Body of a sewer crawler; everything bolts to it. In mm: x from the centre plane, y behind the front axle, z above the floor.
- Flank covers at x ±36 close module 1 gear rows 6 wide: 40 teeth at y 0 and 180, z 67.5; 34 at y 36.8, 70.8, 109.2, 143.2, z 71.5–71.6; 18 at y 90, z 54.
- Motors, 26 diameter, enter from the nose at x ±15, z 54, to y 67; bevel gears follow.
- Boards, 42 wide, y 65–168, under a deck at z 102 (M3 at x ±30, y 47–179, pitch 44).
- Locating coil and dryer below them, reached from beneath.
- Camera riser, 52 wide, on z 90 to y 39: M5 at x ±20.5, y 21 and 32.
- Tow fork at y 213: M5 at x ±8, z 79.5 and 96.5; pull 2.2 kN.
- Tail: M16 x 1 socket, M8 x 1 valve, z 54.
- 1 bar; sewage; weight helps grip; 150 yearly.

Grip wants weight and sewage wants corrosion resistance, so the body is 316 stainless. At 150 a year it is milled from one block, one face a set-up; a casting would still need every seat machined.

One block also leaves the gas space no joints but those of its covers, caps, riser and fittings. Each room opens to the face from which its contents go in: gears to the flanks, boards to the top, coil and bevel wheels to the belly, motors to the nose.

The layout is tight. The motor bores are 26.1 mm at 30 mm centres, which leaves 3.9 mm between them and 1.45 mm to the gear rooms, whose floors lie at x 29.5. The board bay's floor at z 76 stays 9 mm above the bores.

The tail rises to z 118 behind the deck, and the four M5 threads there are 12 mm deep. The pull gives each screw 2200/4 = 550 N. An 18 mm well leads the tether's harness from the lower hold up to the boards.

The part in CadQuery (millimetres):

```python
"""Chassis."""

from math import acos, atan2, cos, hypot, sin, sqrt
import cadquery as cq

PITCH = {1.6: 0.35, 2: 0.4, 2.5: 0.45, 3: 0.5, 4: 0.7, 5: 0.8, 6: 1.0}
CLEAR = {1.6: 1.8, 2: 2.4, 2.5: 2.9, 3: 3.4, 4: 4.5, 5: 5.5, 6: 6.6}
SUNK_HEAD = {3: 6.72, 4: 8.96}                                       # ISO 10642
LEAD, EDGE = 0.5, 0.3                                                # lead-in chamfer, broken edge
TIGHT = 0.02
N7 = 0.01
B6901 = (12, 24, 6)
B686 = (6, 13, 5)
UP, DOWN, AHEAD, ASTERN, SIDES = (0, 0, 1), (0, 0, -1), (0, -1, 0), (0, 1, 0), (1, -1)
TYRE_D = 135
AXLE_Z = TYRE_D / 2
WHEELBASE = 180
BODY_X, NOSE_Y, TAIL_Y, BODY_Z0, BODY_Z1, NOSE_CHAMFER = 36, -33, 213, 38, 102, 2
STERN_Y, STERN_Z, MID_Y = 186, 118, WHEELBASE / 2
SEAT_X, SEAT_Z, SEAT_Y, SEAT_R = 26, 90, 39, 4.5
RECESS_R = 22.5
RECESS_Z = 94.5
RECESS_DEPTH = 4
BAY_X, BAY_Y0, BAY_Y1, BAY_Z, POCKET_R = 23, 52, 176, 76, 6.5
ROOM_X0, ROOM_X1, ROOM_Y, ROOM_Z = 5.5, 28, 16, 70.5                 # bevel rooms
HOLD_X, HOLD_Y0, HOLD_Y1, HOLD_Z = 20, 113, 198, 66                  # sonde hold
WELL_D, WELL_Y, DUCT_Z, LEAD_HOLE_Y = 22, -10.5, 82, -16.5           # wire ways
CAP_D = 29
CAP_T = 2.5
CAP_SCREW_Z = 9
SONDE_X, DRYER_X, LUG_PITCH = 9.5, -10, 48
HOLD_MID, SONDE_LEAD = 144, (4, 173)
PORT_Z, TETHER_X, VALVE_X = 54, -8, 16                               # tether socket and fill valve in the tail
TETHER_WELL_D, TETHER_WELL_Y, TETHER_WELL_Z = 18, 182, 96            # from the hold up into the bay; the harness's plug passes it
BELLY_SCREWS = [(0, 54), (0, 206), *[(s * x, y) for s in SIDES for x, y in ((31, 65), (30, 135), (23.5, 206))]]
DECK_SCREWS = [(s * 30, 47 + 44 * k) for s in SIDES for k in range(4)]
BLANK_X, BLANK_Y = 30, -29.5                                         # two screws blank the accessory threads beside the riser
MOTOR_D = 26
MOTOR_X = 15
MOTOR_Z = 54
MOTOR_Y = 61
MOUNT_L = 6
MODULE = 1
AXLE_TEETH = 40
IDLER_TEETH = 34
PINION_TEETH = 18
GEAR_FLOOR = 29.5
GEAR_AIR = 0.7
INNER_IDLER_Z = 71.5
COVER_SCREWS = [(s * u, z) for s in SIDES for u in (36, 115) for z in (42.3, 97.5)]
COVER_DOWELS = [(s * 75, 97.5) for s in SIDES]
DRIVE_BOARD_HOLES = [(2, 69), (16.5, 114), (-16.5, 114)]
SUPPLY_BOARD_HOLES = [(4, 164), (16.5, 124), (-16.5, 124)]
SWIVEL_Z = 88
TAIL_SCREWS = [(s * 8, SWIVEL_Z + t * 8.5) for s in SIDES for t in SIDES]
RISER_SCREWS = [(s * 20.5, y) for s in SIDES for y in (21, 32)]


class Holes:
    """Like holes. kind: drill, tap, ream, or bore (flat floor). sink: diameter of a countersink or lead-in."""

    def __init__(self, what, at, way, d, depth, kind="drill", through=False, sink=0, pitch=0):
        self.what, self.at, self.way = what, at, way
        self.d, self.depth, self.kind = d, depth, kind
        self.through, self.sink, self.pitch = through, sink, pitch

    @property
    def core(self):
        return round(self.d - self.pitch + 0.01, 1) if self.kind == "tap" else self.d - 0.2 if self.kind == "ream" else self.d

    @property
    def drilled(self):
        return self.depth + (0 if self.through else {"tap": 1.6 * self.pitch, "ream": 0.6}.get(self.kind, 0))

    def profile(self):
        """The half section, as corners (radius, z)."""
        mouth = [(self.sink, 0), (self.d, (self.d - self.sink) / 2)] if self.sink else [(self.d, 0)]
        corners = [(0, 0), *mouth, (self.d, -self.depth)]
        if self.through or self.kind == "bore":
            corners.append((0, -self.depth))
        else:
            if self.drilled > self.depth:
                corners += [(self.core, -self.depth), (self.core, -self.drilled)]
            corners.append((0, -self.drilled - 0.3 * self.core))
        return [(d / 2, z) for d, z in corners]


def tapped(what, at, way, m, depth, pitch=0, through=False):
    return Holes(f"{what} M{m}", at, way, m, depth, "tap", through, pitch=pitch or PITCH[m])


def sunk(what, at, way, m, depth):
    return Holes(what, at, way, CLEAR[m], depth, through=True, sink=SUNK_HEAD[m] + 0.2)


def seat(what, at, way, d, depth, through=False):
    return Holes(what, at, way, d, depth, "bore" if d >= 10 else "ream", through, sink=d + 2 * (LEAD if d >= 16 else EDGE))


def drill(body, *groups):
    """Cuts the holes from the body."""
    for holes in groups:
        tool = cq.Workplane("XZ").polyline(holes.profile()).close().revolve(360, (0, 0, 0), (0, 1, 0)).val()
        out = tuple(-w for w in holes.way)
        tools = [tool.moved(cq.Location(cq.Plane(origin=p, normal=out))) for p in holes.at]
        body = cq.Workplane(obj=body.val().cut(*tools).clean())
    return body


def on(points, z):
    return [(x, y, z) for x, y in points]


def on_side(s, points, x):
    return [(s * x, MID_Y + s * u, z) for u, z in points]


def idler_centres():
    inner = (sqrt((MODULE * (PINION_TEETH + IDLER_TEETH) / 2) ** 2 - (INNER_IDLER_Z - MOTOR_Z) ** 2), INNER_IDLER_Z)
    a, b, du, dz = MODULE * IDLER_TEETH, MODULE * (IDLER_TEETH + AXLE_TEETH) / 2, MID_Y - inner[0], AXLE_Z - inner[1]
    turn = atan2(dz, du) + acos((a * a + du * du + dz * dz - b * b) / (2 * a * hypot(du, dz)))
    return inner, (inner[0] + a * cos(turn), inner[1] + a * sin(turn))


MOUNT_SCREW_AT = [(s * MOTOR_X, MOTOR_Y + MOUNT_L / 2, BODY_Z0) for s in SIDES]    # under the belly cover, so that the boards stay in when a motor is changed
LUGS = [(x, HOLD_MID + t * LUG_PITCH / 2) for x in (SONDE_X, DRYER_X) for t in SIDES]
CHASSIS_HOLES = [
    Holes("bevel pinion passages", [(s * MOTOR_X, NOSE_Y, MOTOR_Z) for s in SIDES], ASTERN, 18, MID_Y - 11 - NOSE_Y),
    Holes("nose cap seats", [(s * MOTOR_X, NOSE_Y, MOTOR_Z) for s in SIDES], ASTERN, CAP_D + 0.1, CAP_T, "bore"),
    seat("motor bores", [(s * MOTOR_X, NOSE_Y + CAP_T, MOTOR_Z) for s in SIDES], ASTERN, MOTOR_D + 0.1, MOTOR_Y + MOUNT_L - NOSE_Y - CAP_T),
    Holes("pinion bearing seats", [(s * MOTOR_X, MOTOR_Y + MOUNT_L, MOTOR_Z) for s in SIDES], ASTERN, B6901[1] + TIGHT, B6901[2], "bore"),
    tapped("nose cap screws", [(0, NOSE_Y, MOTOR_Z + t * CAP_SCREW_Z) for t in SIDES], ASTERN, 4, 6.1),
    Holes("wire duct", [(0, NOSE_Y + RECESS_DEPTH, DUCT_Z)], ASTERN, 11, BAY_Y0 + 1 - NOSE_Y - RECESS_DEPTH),
    tapped("duct plug", [(0, NOSE_Y + RECESS_DEPTH, DUCT_Z)], ASTERN, 12, 9, pitch=1, through=True),
    Holes("wire well", [(0, WELL_Y, SEAT_Z)], DOWN, WELL_D, SEAT_Z - BAY_Z, "bore"),
    Holes("motor lead hole", [(0, LEAD_HOLE_Y, BAY_Z)], DOWN, 10, BAY_Z - MOTOR_Z - 3),
    tapped("riser screws", on(RISER_SCREWS, SEAT_Z), DOWN, 5, 10.5),
    tapped("deck screws", on(DECK_SCREWS, BODY_Z1), DOWN, 3, 7),
    tapped("accessory threads", [(s * BLANK_X, BLANK_Y, BODY_Z1) for s in SIDES], DOWN, 3, 7),
    tapped("board spacers", on(DRIVE_BOARD_HOLES + SUPPLY_BOARD_HOLES, BAY_Z), DOWN, 3, 6),
    sunk("motor mount screws", MOUNT_SCREW_AT, UP, 3, MOTOR_Z - MOTOR_D / 2 - BODY_Z0 + 1),
    tapped("belly cover screws", on(BELLY_SCREWS, BODY_Z0), UP, 3, 5),
    tapped("sonde and dryer lugs", on(LUGS, HOLD_Z), UP, 3, 5),
    Holes("sonde lead hole", [(*SONDE_LEAD, HOLD_Z)], UP, 6, BAY_Z - HOLD_Z, through=True),
    tapped("tail fork screws", [(x, TAIL_Y, z) for x, z in TAIL_SCREWS], AHEAD, 5, 12),
    Holes("tether well", [(TETHER_X, TETHER_WELL_Y, HOLD_Z)], UP, TETHER_WELL_D, TETHER_WELL_Z - HOLD_Z, "bore"),
    tapped("tether socket", [(TETHER_X, TAIL_Y, PORT_Z)], AHEAD, 16, TAIL_Y - HOLD_Y1 + 1, pitch=1, through=True),
    Holes("gas way", [(VALVE_X, TAIL_Y, PORT_Z)], AHEAD, 7, TAIL_Y - HOLD_Y1 + POCKET_R, through=True),
    tapped("fill valve", [(VALVE_X, TAIL_Y, PORT_Z)], AHEAD, 8, 9, pitch=1),
    *[holes for s in SIDES for holes in (
        tapped("side cover screws", on_side(s, COVER_SCREWS, BODY_X), (-s, 0, 0), 3, 6),
        seat("side cover dowels", on_side(s, COVER_DOWELS, BODY_X), (-s, 0, 0), 4 - TIGHT, 6),
        Holes("cross shaft passage", on_side(s, [(0, MOTOR_Z)], GEAR_FLOOR), (-s, 0, 0), 17, GEAR_FLOOR - ROOM_X1, through=True),
        Holes("cross shaft relief", on_side(s, [(0, MOTOR_Z)], ROOM_X0), (-s, 0, 0), 10, ROOM_X0, through=True),
        seat("cross shaft bearing seat", on_side(s, [(0, MOTOR_Z)], ROOM_X0), (-s, 0, 0), B686[1] - N7, B686[2]))],
]


def gear_room(s):
    """The room for one flank's gears, from its floor outward."""
    floor = cq.Plane(origin=(s * GEAR_FLOOR, MID_Y, 0), xDir=(0, s, 0), normal=(s, 0, 0))
    depth = BODY_X - GEAR_FLOOR
    room = cq.Workplane(floor).moveTo(0, MOTOR_Z).circle(MODULE * (PINION_TEETH / 2 + 1) + GEAR_AIR).extrude(depth)
    for (u, z), teeth in zip((*idler_centres(), (MID_Y, AXLE_Z)), (IDLER_TEETH, IDLER_TEETH, AXLE_TEETH)):
        room = room.pushPoints([(u, z), (-u, z)]).circle(MODULE * (teeth / 2 + 1) + GEAR_AIR).extrude(depth)
    return room


def block(x0, x1, y0, y1, z0, z1):
    return cq.Workplane(origin=(x0, y0, z0)).box(x1 - x0, y1 - y0, z1 - z0, centered=False)


def oblong(x0, x1, y0, y1, r, z0, z1):
    return block(x0, x1, y0, y1, z0, z1).edges("|Z").fillet(r)


def bevel_room(s):
    return oblong(*sorted((s * ROOM_X0, s * ROOM_X1)), MID_Y - ROOM_Y, MID_Y + ROOM_Y, POCKET_R, BODY_Z0, ROOM_Z)


def make_chassis():
    body = (
        block(-BODY_X, BODY_X, NOSE_Y, TAIL_Y, BODY_Z0, BODY_Z1)
        .faces("<Y").edges("|Z").chamfer(NOSE_CHAMFER)
        .union(block(-BODY_X, BODY_X, STERN_Y, TAIL_Y, BODY_Z1, STERN_Z))
        .faces(">Z").edges().chamfer(NOSE_CHAMFER)
        .cut(oblong(-SEAT_X, SEAT_X, NOSE_Y - 10, SEAT_Y, SEAT_R, SEAT_Z, BODY_Z1))
        .cut(cq.Workplane("XZ", origin=(0, NOSE_Y, RECESS_Z)).circle(RECESS_R).extrude(-RECESS_DEPTH))
        .cut(oblong(-BAY_X, BAY_X, BAY_Y0, BAY_Y1, POCKET_R, BAY_Z, BODY_Z1))
        .cut(oblong(-HOLD_X, HOLD_X, HOLD_Y0, HOLD_Y1, POCKET_R, BODY_Z0, HOLD_Z))
    )
    for s in SIDES:
        body = body.cut(bevel_room(s)).cut(gear_room(s))
    return drill(body, *CHASSIS_HOLES)


result = make_chassis()
```
